- What it does: hangs under the rim of a turning faceplate and screens the gears from spatter and hands. Two equal pieces make the full circle.
- Datum: table axis, and the faceplate's underside as height 0.
- Faceplate: 1200 diameter.
- Each piece is carried by three lugs, 8 thick, against the faceplate's underside at 10°, 90° and 170° from one end. The lugs' outer ends are curved to 1164 diameter.
- The drive's pinion reaches up to 33 below the faceplate. For service the drive slides out sideways under the rim, with one piece removed and the other in place.
- Nothing fixed near the rim stands higher than 95 below the faceplate.
- Turns at up to 0.5 rpm; gets knocks from work and boots.
- 120 pieces a year.

A strip 50 high hides the pinion's top, which is 33 down, and still clears the fixed parts at 95. That overlap is also why the skirt must divide: in one piece it would lock the drive in.

Each half spans 179.9°, leaving about 1 mm at each seam, so either half comes away alone.

The strip is 8 mm S235, cut flat and rolled to 1180 outside. That sets it 10 mm inside the faceplate's rim, out of the way of slings and hanging work. Its inside, 1164, meets the curved ends of the lugs, which are of the same thickness and weld on easily. The strip itself has no holes or folds, so rolling is the only forming step.

CAD program (OpenSCAD, mm):

```openscad
// Skirt. One half: with it unscrewed, the reducer slides out under the table with its pinion on.
// Its lower edge lies on z = 0, and the faceplate's underside at z = 50.

$fn = 720;

skirt_d = 1180;
skirt_h = 50;
skirt_t = 8;
skirt_arc = 179.9;

// Part of a ring that stands on z = 0, from one angle onward.
module sector(outside, width, height, start, arc) {
    rotate([0, 0, start])
        rotate_extrude(angle = arc)
            translate([outside / 2 - width, 0])
                square([width, height]);
}

sector(skirt_d, skirt_t, skirt_h, (180 - skirt_arc) / 2, skirt_arc);
```
